The bow of an underwater vehicle is towed by an eye that stands well ahead of the frame. Design the member that joins the two.

All distances run forward from the frame's front plate, 15 mm thick aluminium, to which it is welded.

1. It ends at 454 mm, where a 6 mm plastic skin and the eye's flange lie against it.
2. Four M8 bolts on an 85 mm circle hold the eye and reach 17 mm into this part.
3. The line pulls at 522 mm with 10 kN, up to 30° off the axis, to any side.
4. Four welded braces support it as far as 260 mm.
5. It stands in sea water, open to flooding; two are needed a year.

A pull to any side calls for a round section, and weight at the far end of the vehicle calls for a hollow one. I take 6061-T6 tube, which welds to the plate and needs only a saw cut at each end.

It is 100 mm outside with a 15 mm wall. The side pull is 10 x sin 30° = 5 kN. Where the tube leaves its braces the lever is 262 mm, so bending gives 1.31 kN m / 74,600 mm³ = 18 MPa, and about 20 MPa with the straight pull. That is low even for aluminium softened by welding.

The bolts settle the wall: their 85 mm circle runs along its middle, which leaves 3.5 mm of metal each side of an M8 thread. The threads are 21 mm deep, 4 mm more than the bolts reach. They are tapped after welding, so heat can't pull them out of place.

The part in CadQuery (millimetres):

```python
"""Nose post."""

import cadquery as cq

NOSE_X = 5700
NOSE_WALL = 6
SEAMS = [830, 1300, 1686, 2175, 2972, 3843, 4820, 5240]
FRAME_END = SEAMS[-1]
SPINE_D = 100
SPINE_WALL = 15
EYE_PCD = 85
PITCHES = {3: 0.5, 4: 0.7, 5: 0.8, 6: 1, 8: 1.25, 10: 1.5, 12: 1.75, 16: 2, 20: 2.5}


def tapped(places, size, length, pitch=None):
    """Blind threads, drilled two pitches deeper."""
    pitch = pitch or PITCHES[size]
    drill = round(size - pitch + 0.001, 1)
    return places.cboreHole(drill, size, length, depth=length + 2 * pitch)


NOSE_POST = NOSE_X - NOSE_WALL - FRAME_END

post = (
    cq.Workplane("XY")
    .circle(SPINE_D / 2)
    .circle(SPINE_D / 2 - SPINE_WALL)
    .extrude(NOSE_POST)
)
eye_holes = (
    post.faces(">Z")
    .workplane(origin=(0, 0, NOSE_POST))
    .polarArray(EYE_PCD / 2, 45, 360, 4)
)
post = tapped(eye_holes, 8, 21)

result = post
```
